This cover holds down the right drive arm of a robot vacuum and keeps dirt inside the wheel well. It is lowered over the arm.

Datum: floor under the robot's middle; x rearward, y right, z up, in mm.
- Arm pivot: x -48.2, z 33. Collar 29.7 across at y 89 to 97, trunnion 8.06 at y 117 to 121. Chassis saddles carry their lower halves at y 89.4 to 92.1 and 117.2 to 120.
- Gear case: y 97 to 113, radius 15.5 round the pivot, 22.2 round the axle at x 8, z 33.
- Tyre: 66 x 18, y 116 to 134.
- The arm swings 26° down; stop it at both ends. Its lug, 8 x 3.6 at y 97, stands up to z 67.5, with a stud out to y 106.5.
- Anchor the lug's spring: 12 N at z 64.2, y 98.8, hook at x 38.5.
- Microswitch on top: holes of 2, 6.5 apart in y, centred on x -29.3, y 109.4.
- Chassis floor: top at z 17. On it stand three posts for 2.9 tapping screws, tops at z 24: (-62.4, 123.2), (-12, 85.6), (49.7, 106).
- Deck above: z 71. A rib under it, down to z 63.15, keeps the switch on its pegs.

150,000 a year.

One ABS moulding does all these jobs with 2 mm walls. It is low over the arm, with its roof at z 57.2, and rises to 69.5 only in an arch over the tyre, which it clears by 1.5 mm.

The pivot's upper halves are notches in the side walls, open below, 29.9 and 8.3 mm wide. Their flanks lean 4°, so the two mould halves shut off on each other and no slide is needed.

The lug passes a roof slot 20 mm long. Its rear end stops the arm at 26°; its front end and the roof over the gear case stop it at the top. A side branch lets the stud through as the housing is lowered.

The spring hooks round a 4.8 mm post. With 12 N acting 7 mm above the roof, the root sees 84/10.9 = 8 MPa. Two 1.9 mm pegs locate the switch. Three ears, 3 mm thick, take the screws.

The model, in build123d:

```python
"""Right wheel housing."""

import math
from build123d import *

DRAFT = 0.6
WALL = 3
THIN = 2
SHUT_OFF = 4  # the lean of an edge along which cavity and core shut on each other
CLEAR = 3.3
SWITCH_PEG = 1.9
FLOOR_Z = 14
FLOOR_TOP = 17
WHEEL_STAGES = [(0.5, 10, 44), (0.6, 13, 52), (0.8, 13, 45)]
WHEEL_CENTRES = [sum(m * (a + b) / 2 for m, a, b in WHEEL_STAGES[:k]) for k in range(4)]
WHEEL_D = 66
AXLE_X = 8
AXLE_Z = WHEEL_D / 2
ARM_L, ARM_Y, ARM_DROP = WHEEL_CENTRES[3], 97, 26
PIVOT_X = AXLE_X - ARM_L
ARM_REAR_R = 22.2
CASE_H = 14
COLLAR_D = 29.6
TRUNNION_D = 8
LUG_H = 34.5
LUG_W = 8
LUG_T = 3.6
HOUSING_FRONT, HOUSING_STEP, HOUSING_REAR = -66.7, -33, 45.5
HOUSING_IN, HOUSING_MID, HOUSING_OUT, HOUSING_TOP = 90, 119.4, 137.8, 69.5
HOUSING_ROOF = AXLE_Z + ARM_REAR_R + THIN
HOUSING_FEET, HOUSING_FOOT_Z = [(-62.4, 123.2), (-12, 85.6), (49.7, 106)], 24
SPRING_X = 38.5
SPRING_POST_D = 4.8
STUD_W = 3
STUD_H = 9.5
DROP_SWITCH = (-29.3, ARM_Y + 12.4)
SIDES = (-1, 1)  # left, right
CUT = Mode.SUBTRACT


def slope(height, angle=DRAFT):
    return height * math.tan(math.radians(angle))


def polar(r, angle):
    return r * math.cos(math.radians(angle)), r * math.sin(math.radians(angle))


def outline(points, r=0):
    with BuildSketch() as sketch:
        if sum(a[0] * b[1] - a[1] * b[0] for a, b in zip(points, points[1:] + points[:1])) < 0:
            points = points[::-1]
        Polygon(*points, align=None)
        if r:
            fillet(sketch.vertices(), r)
    return sketch.sketch


def softened(profile, corners, r):
    """An outline that is rounded at these of its corners."""
    with BuildSketch() as sketch:
        add(outline(profile) if isinstance(profile, list) else profile)
        fillet([v for v in sketch.vertices() if any(math.dist((v.X, v.Y), corner) < 0.01 for corner in corners)], r)
    return sketch.sketch


def oblong(x0, x1, y0, y1, r=0):
    return outline([(x0, y0), (x1, y0), (x1, y1), (x0, y1)], r)


def discs(points, d):
    with BuildSketch() as sketch:
        with Locations(*points):
            Circle(d / 2)
    return sketch.sketch


def disc(r, x=0, y=0):
    return discs([(x, y)], 2 * r)


def drafted(sketch, z0, z1, draft=DRAFT):
    """The sketch extruded from z0 to z1, narrower at z1 by its draft (wider, if that is negative)."""
    solids = []
    for face in sketch.faces():
        solid = Solid.extrude(face.moved(Location((0, 0, z0))), (0, 0, z1 - z0))
        if draft:
            sides = [side for side in solid.faces() if abs(side.normal_at().Z) < 0.5]
            solid = solid.draft(sides, Plane((0, 0, z0), z_dir=(0, 0, z1 - z0)), draft)
        solids.append(solid)
    return solids


def straight(sketch, z0, z1):
    return drafted(sketch, z0, z1, 0)


def across(sketch, y0, y1, draft=0):
    """A sketch in x and z, extruded from y0 to y1."""
    return [Plane.XZ * solid for solid in drafted(sketch, -y0, -y1, draft)]


def level(edge, z):
    return all(abs((edge @ t).Z - z) < 0.001 for t in (0, 0.5, 1))


def rounded(solids, z, r):
    """The solids with their edges at that height rounded."""
    return [solid.fillet(r, [edge for edge in solid.edges() if level(edge, z)]) for solid in solids]


def housing_body(inset=0):
    """The right wheel housing, solid: low over the arm, high over the wheel."""
    roof, r, step = HOUSING_ROOF - inset, 2.5 - 0.75 * inset, (HOUSING_STEP + inset, HOUSING_MID - inset)
    front, rear, inner, outer = HOUSING_FRONT + inset, HOUSING_REAR - inset, HOUSING_IN + inset, HOUSING_OUT - inset
    corners = [(step[0], outer), (rear, outer), (rear, inner), (front, inner), (front, step[1])]
    with BuildSketch() as plan:
        add(softened([*corners, step], corners, r + 1))
        fillet(plan.vertices().sort_by_distance((*step, 0))[0], 1 + inset)
    arch = drafted(oblong(-80, 80, ARM_Y + CASE_H + 1 + inset, outer), FLOOR_TOP, HOUSING_TOP)[0] & across(disc(WHEEL_D / 2 + 3.5 - inset, AXLE_X, AXLE_Z) & oblong(-80, 80, roof - 5, 90), 0, 170)[0]
    return rounded(drafted(plan.sketch, FLOOR_TOP, roof), roof, r)[0] + arch.fillet(r, [edge for edge in arch.edges() if edge.geom_type != GeomType.LINE])


def pivot_notch(d, y0, y1):
    """The upper half of a bearing for the arm's pivot, open below."""
    half, rise = polar(d / 2, SHUT_OFF)
    foot = half + slope(AXLE_Z + rise - FLOOR_Z, SHUT_OFF)
    with BuildSketch() as sketch:
        with BuildLine():
            ThreePointArc((PIVOT_X + half, AXLE_Z + rise), (PIVOT_X, AXLE_Z + d / 2), (PIVOT_X - half, AXLE_Z + rise))
            Polyline((PIVOT_X - half, AXLE_Z + rise), (PIVOT_X - foot, FLOOR_Z), (PIVOT_X + foot, FLOOR_Z), (PIVOT_X + half, AXLE_Z + rise))
        make_face()
    return across(sketch.sketch, y0, y1)


def pivot_notches():
    """For the arm's collar in the inner wall, and for its trunnion in the outer; each runs on outward."""
    return pivot_notch(COLLAR_D + 0.3, 60, HOUSING_IN + 3) + pivot_notch(TRUNNION_D + 0.3, HOUSING_MID - 3, 160)


foot_z, spring_y = HOUSING_FOOT_Z, ARM_Y + LUG_T / 2
slot_end = PIVOT_X + LUG_W / 2 / math.cos(math.radians(ARM_DROP)) + slope(HOUSING_ROOF - AXLE_Z, ARM_DROP)
with BuildPart() as housing:
    add(housing_body())
    add(drafted(disc(SPRING_POST_D / 2, SPRING_X + SPRING_POST_D / 2, spring_y), HOUSING_ROOF - 1, AXLE_Z + LUG_H + 1))  # the spring's hook goes round it
    for (x, y), turn in zip(HOUSING_FEET, (-90, 90, 180)):
        add(straight(Pos(x, y) * Rot(0, 0, turn) * (disc(3.4) + oblong(0, 5.4, -3.4, 3.4)), foot_z, foot_z + WALL))
    add(straight(discs(HOUSING_FEET, CLEAR), foot_z, foot_z + WALL), mode=CUT)
    add(housing_body(THIN), mode=CUT)
    add(pivot_notches(), mode=CUT)
    slot_start = PIVOT_X - LUG_W / 2 - 0.05
    slot = oblong(slot_start, slot_end, ARM_Y - 0.3, ARM_Y + LUG_T + 0.3) + oblong(slot_start, slot_start + STUD_W + 0.4, ARM_Y, ARM_Y + STUD_H + 0.3)
    add(straight(slot, HOUSING_ROOF - 3, HOUSING_ROOF), mode=CUT)
    add(straight(discs([(DROP_SWITCH[0], DROP_SWITCH[1] + way * 3.25) for way in SIDES], SWITCH_PEG), HOUSING_ROOF, HOUSING_ROOF + 3))

result = housing.part
```
